- Hose connection on top of a liquid separator of a laboratory vacuum pump.
- Hose: DN 10 laboratory hose, pushed on by hand from above with up to 100 N and pulled off again.
- Datum: the face of the separator's port, pointing up.
- Port: Rp1/4, 10 mm deep, sealed with PTFE tape; a taper thread wedges 7.4 mm in.
- A round collar, 24 mm inside, surrounds the port and stands 5 mm above the datum. A spanner has to work above it.
- Carries solvent, water and HCl vapour, from vacuum to atmospheric pressure.
- Customers replace it themselves, so it should be cheap.
- 3,000 a year.

Customers will treat this as a spare, which points to plain polypropylene, moulded in one shot with its thread. Some solvents swell it; that is the price of a cheap part that is easy to change.

The hexagon is 14 mm across flats and 9.5 mm tall. With the thread home it starts 3.6 mm above the port, so about 8 mm of it stands above the collar for the spanner.

The hose end has a 9.8 mm tip that enters a 10 mm hose freely, then three barbs of 11.4 mm, 6 mm apart, each with its steep side facing down to resist pulling off. At the tip the wall has about 40 mm², so 100 N gives only 2.5 MPa.

The bore tapers from 7.6 mm at the thread to 6.7 at the tip, which frees the long core pin.

The part in CadQuery (millimetres):

```python
"""Nozzle. Heights count up from the underside of the hexagon, 3.6 mm above the port's face once the thread is home."""

from math import cos, radians, tan
import cadquery as cq

DRAFT = 1
PIPE_D = 13.16
PIPE_L = 11
PIPE_TAPER = 1 / 16
PIPE_GAUGE = 6
NOZZLE_AF, NOZZLE_HEX, NOZZLE_L = 14, 9.5, 32


def turned(*outline):
    """A solid of revolution about z from (radius, height) corners."""
    return cq.Workplane("XZ").polyline(outline).close().revolve(360, (0, 0, 0), (0, 1, 0))


def tapered(d, start, end, draft=DRAFT):
    """A drafted round of diameter d at height start, narrowing toward end."""
    return turned((0, start), (d / 2, start), (d / 2 - abs(end - start) * tan(radians(draft)), end), (0, end))


def pipe_stem(tip, root):
    """A stem along z that begins with a taper thread R1/4."""
    small, large = ((PIPE_D + (z - PIPE_GAUGE) * PIPE_TAPER) / 2 for z in (0, PIPE_L))
    return turned((0, tip), (small, tip), (large, tip + PIPE_L), (large, root), (0, root))


def nozzle_bore():
    return tapered(7.6, -PIPE_L, NOZZLE_L, 0.6)


flat = NOZZLE_AF / 2
barbs = [corner for z in (NOZZLE_L - 18, NOZZLE_L - 12, NOZZLE_L - 6) for corner in ((5.2, z), (5.7, z + 0.6))]
nozzle = (
    turned(
        (0, 0),
        (flat - 0.1, 0),
        (flat + 0.7, 1),
        (flat + 0.7, NOZZLE_HEX - 1.3),
        (flat - 0.2, NOZZLE_HEX - 0.3),
        (5.6, NOZZLE_HEX),
        (0, NOZZLE_HEX),
    )
    .intersect(cq.Workplane("XY").polygon(6, NOZZLE_AF / cos(radians(30))).extrude(NOZZLE_HEX))
    .union(pipe_stem(-PIPE_L, 1))
    .union(turned((0, NOZZLE_HEX), (5.6, NOZZLE_HEX), *barbs, (4.9, NOZZLE_L), (0, NOZZLE_L)))
    .cut(nozzle_bore())
)

result = nozzle
```
